- Side rail of a toy scissor lift. Two stand on the base and two hang under the platform; 200,000 a year in all.
- Datum: the fixed pivot's centre, with y to the rear. The plate's face lies 7 mm from it.
- At the datum a 2 mm pin turns. Link ends of 4 mm radius swing beside the rail.
- Level with the pin, a 2 mm steel cross shaft slides between 32.1 and 47.6 mm behind it. The rail must stop the shaft at 47.6 mm, against up to 14 N.
- The 2 mm plate has mortises 10.2 × 2.2 mm, centred 11 and 41 mm behind the pivot. A 2 × 6 mm tapping screw comes through the front one.
- Spilt water is likely. A child assembles it and should not have to tell left from right or top from bottom.

One flat piece can serve all four places, turned over for the platform. Its pivot and slot lie on its middle line, which makes it 14 mm high. It is laser-cut from 2 mm plywood, 60 mm long. The plywood must be bonded with water-resistant glue, as spilt water can part the plies of an interior grade.

The pivot hole is 2.15 mm, 4 mm from the front end. The shaft's slot is 2.4 mm wide, which leaves 5.8 mm of wood above and below it, and it starts 5 mm ahead of the shaft's foremost place. At the rear it ends on a 2 mm web, which is the stop. With 14 N over the 2.4 mm gap, the web bends at about 3 MPa. A short opening lies behind it.

Two tabs, 10 mm long and 1.7 mm high, sit in the mortises. Only the front one has a slit, 1.4 × 7.2 mm, in which the screw cuts its thread; the rear one just locates.

The part in CadQuery (millimetres):

```python
"""Rail. The origin is its middle, 26 mm behind the fixed pivot; x runs to the rear, and the tabs point toward -y."""

from math import sqrt
import cadquery as cq

T = 2  # sheet thickness
TAB = 10  # length of every tab
TAB_H = 1.7  # short of the sheet, so that a screw's head bears on the plate and draws the tab in
SLIT_W, SLIT_L = 1.4, 7.2  # pilot slit in a tab for a 2 mm tapping screw
PIVOT_HOLE = 2.15
RAIL_L, RAIL_H = 60, 14
RAIL_TAB_Y = 15  # tabs, each way from the middle
RAIL_NOSE = 4  # front end to the fixed pivot
SLOT_L, SLOT_W, SLOT_END = 28, 2.4, 2
STOP_WEB = 2  # across each slot: lowered, both ends of both shafts lie against these webs
LINK_PITCH = 52
LOW_RISE = 21
SHAFT_D = 2
LOW_SPAN = sqrt(LINK_PITCH**2 - LOW_RISE**2)

tab_end = -RAIL_H / 2 - TAB_H
pivot, slot_rear = RAIL_NOSE - RAIL_L / 2, RAIL_L / 2 - SLOT_END
stop = pivot + LOW_SPAN + SHAFT_D / 2

tabs = (
    cq.Workplane("XY")
    .pushPoints([(-RAIL_TAB_Y, tab_end + TAB_H / 2), (RAIL_TAB_Y, tab_end + TAB_H / 2)])
    .box(TAB, TAB_H, T)
)
slit = cq.Workplane("XY").center(-RAIL_TAB_Y, tab_end + SLIT_L / 2).box(SLIT_W, SLIT_L, 2 * T)
pivot_hole = cq.Workplane("XY").center(pivot, 0).circle(PIVOT_HOLE / 2).extrude(T, both=True)

rail = cq.Workplane("XY").box(RAIL_L, RAIL_H, T).union(tabs).cut(slit).cut(pivot_hole)
for front, rear in ((slot_rear - SLOT_L, stop), (stop + STOP_WEB, slot_rear)):
    slot = cq.Workplane("XY").center((front + rear) / 2, 0).slot2D(rear - front, SLOT_W).extrude(T, both=True)
    rail = rail.cut(slot)

result = rail
```
